This gear turns a drone's propeller shaft. Heights are measured downwards from the face of the shaft's lower bearing.

The shaft's lower end is knurled to 1.8 mm and ground flat. It ends 4.9 mm down. The part is pressed on from below and must leave 0.4 mm of end float under the bearing, touching only its inner ring; the shields are set back inside 4.2 mm diameter. The mating pinion has 10 teeth, module 0.3, 20°, profile shift +0.4. It stands 9.18 mm away, from 2.7 to 6.1 mm down, and we want about 5:1.

Beware the motor housing: it comes within 3.7 mm of the shaft's axis down to 2.3 mm. Below that, 9 mm of radius is free. Peak torque is 7.4 mN·m and top speed 6,300 rpm, dry. Yearly quantity: 18,000.

The motor housing pushes the teeth down, away from the bearing. So this is a flat gear with a slim hub 5.4 mm high, which reaches up past the housing. With 51 teeth the ratio is 5.1, and the outside diameter is 15.7 mm. The teeth are 2 mm wide and carry 7.4 / 7.65 = 0.97 N. Moulded acetal takes that and runs dry. A profile shift of −0.4 matches the pinion, and the teeth are thinned by 0.06 mm for backlash.

The hub narrows to 3.4 mm at its end, so it can only touch the inner ring. Its bore is blind, 4.5 mm deep and 1.7 ± 0.045 mm wide, which grips the knurl at either limit. The shaft stops on the bore's floor, and that sets the end float without measuring. The web is 1 mm thick with four 2.8 mm holes to save mass.

The part in CadQuery (millimetres):

```python
"""Rotor gear. The origin is the middle of its lower face, 5.8 mm below the bearing's face; z points up, towards the bearing."""

import math
import cadquery as cq

BLEND_R = 0.4
MODULE = 0.3
GEAR_TEETH = 51
PRESSURE_ANGLE, SHIFT, BACKLASH, TOOTH_ROOT_R = 20, 0.4, 0.06, 0.08
KNURL_D = 1.8
KNURL_L = 4.5
KNURL_GRIP = 0.1
NOSE_D = 3.4  # bears on the inner ring alone
GEAR_W, GEAR_WEB, GEAR_RIM_D, GEAR_HUB_H = 2, 1, 12.5, 5.4
GEAR_WINDOW_D, GEAR_WINDOW_R = 2.8, 4.2


def polar(r, angle):
    return r * math.cos(math.radians(angle)), r * math.sin(math.radians(angle))


def spur_outline(teeth, shift, thinned=0.0, dedendum=1.25):
    """Involute teeth, the first on +x."""
    alpha, pitch_r = math.radians(PRESSURE_ANGLE), MODULE * teeth / 2
    base_r, tip_r, root_r = pitch_r * math.cos(alpha), pitch_r + MODULE * (1 + shift), pitch_r - MODULE * (dedendum - shift)
    thickness = MODULE * (math.pi / 2 + 2 * shift * math.tan(alpha)) - thinned
    involute = lambda a: math.tan(a) - a
    half = lambda r: math.degrees(thickness / (2 * pitch_r) + involute(alpha) - involute(math.acos(min(base_r / r, 1))))
    start = max(base_r, root_r + 1.1 * TOOTH_ROOT_R)
    middle = (start + tip_r) / 2
    step = 360 / teeth

    # the root is a flat between two radial walls, with a fillet in each corner
    gap = step / 2 - half(start)
    setback = TOOTH_ROOT_R * math.tan(math.radians((90 - gap) / 2))
    flat_x, flat_y = polar(root_r, gap)
    flat_y -= setback
    flat_r, flat_angle = math.hypot(flat_x, flat_y), math.degrees(math.atan2(flat_y, flat_x))

    outline = cq.Workplane("XY").moveTo(*polar(start, -half(start)))
    for k in range(teeth):
        at = k * step
        root = at + step / 2
        outline = (
            outline
            .threePointArc(polar(middle, at - half(middle)), polar(tip_r, at - half(tip_r)))
            .lineTo(*polar(tip_r, at + half(tip_r)))
            .threePointArc(polar(middle, at + half(middle)), polar(start, at + half(start)))
            .lineTo(*polar(root_r + setback, root - gap))
            .tangentArcPoint(polar(flat_r, root - flat_angle), relative=False)
            .lineTo(*polar(flat_r, root + flat_angle))
            .tangentArcPoint(polar(root_r + setback, root + gap), relative=False)
            .lineTo(*polar(start, root + gap))
        )
    return outline.close()


hub = cq.Solid.makeCone(NOSE_D / 2 + 0.25, NOSE_D / 2, GEAR_HUB_H - GEAR_WEB, pnt=cq.Vector(0, 0, GEAR_WEB))
windows = (
    cq.Workplane("XY")
    .polarArray(GEAR_WINDOW_R, 0, 360, 4)
    .circle(GEAR_WINDOW_D / 2)
    .extrude(GEAR_W)
)

gear = (
    spur_outline(GEAR_TEETH, -SHIFT, BACKLASH)
    .extrude(GEAR_W)
    .faces(">Z").workplane()
    .circle(GEAR_RIM_D / 2)
    .cutBlind(-(GEAR_W - GEAR_WEB))
    .union(cq.Workplane(obj=hub))
)
gear = (
    gear.edges("%CIRCLE")
    .filter(lambda e: abs(e.Center().z - GEAR_WEB) < 0.01)
    .fillet(BLEND_R)
    .cut(windows)
)
gear = (
    gear.faces(">Z").workplane(origin=(0, 0, GEAR_HUB_H))
    .cskHole(KNURL_D - KNURL_GRIP, KNURL_D + 0.1, 40, depth=KNURL_L)  # the shaft stops on its floor
)

result = gear
```
